Between each post of a carrying handle and the painted aluminium housing of an outdoor cutting carriage goes a seat that gives the post a broad footing and helps to shut its screw hole, which leads into a greased gear room. Measured from the housing's flat face and the hole's axis, an M6 screw stands out 10 mm and enters the post's flat 11 mm foot, the hand pulls with up to 295 N a post at 33 mm, and a round dust cover of 38 mm has its centre 30.5 mm to one side. There are two posts on a carriage, so 600 seats are needed a year.

The seat is a shallow cup, turned from 6061 bar and painted like the housing that it stands on. Turning suits 600 small round pieces a year, and aluminium against aluminium sets up no corrosion between them.

Its 22 mm face spreads the load of the 11 mm post over the casting. It can hardly be wider: the dust cover's edge is 30.5 − 19 = 11.5 mm from the screw's axis, which leaves a gap of 0.5 mm.

The post stands on a floor 2 mm thick. Of the 10 mm of screw outside the housing, 8 mm are then left to hold in the post, more than the thread's own diameter.

Round the foot the cup is 11.4 mm wide and 3 mm deep. The gap of 0.2 mm all round holds sealant, which keeps water from creeping under the post to the 6.6 mm screw hole. The seat's 22 mm face is bedded on the housing in the same sealant, since water could otherwise reach the hole from beneath the seat. The outer edge has a 1 mm chamfer.

The model, in build123d:

```python
"""Handle seat."""

from build123d import *

HANDLE_ROOT = 11
HANDLE_SEAT_D, HANDLE_SEAT_T, HANDLE_SEAT_FLOOR = 22, 5, 2
CLEAR = {2.5: 2.9, 3: 3.4, 4: 4.5, 5: 5.5, 6: 6.6, 8: 9}


def turned(*corners):
    """Half section of a turned piece, from (diameter, z) corners."""
    with BuildSketch(Plane.XZ) as section:
        with BuildLine():
            Polyline([(d / 2, z) for d, z in corners], close=True)
        make_face()
    return section.sketch


with BuildPart() as part:
    revolve(turned((CLEAR[6], 0), (HANDLE_SEAT_D, 0), (HANDLE_SEAT_D, HANDLE_SEAT_T - 1), (HANDLE_SEAT_D - 2, HANDLE_SEAT_T),
                   (HANDLE_ROOT + 0.4, HANDLE_SEAT_T), (HANDLE_ROOT + 0.4, HANDLE_SEAT_FLOOR), (CLEAR[6], HANDLE_SEAT_FLOOR)), Axis.Z)

result = part.part
```
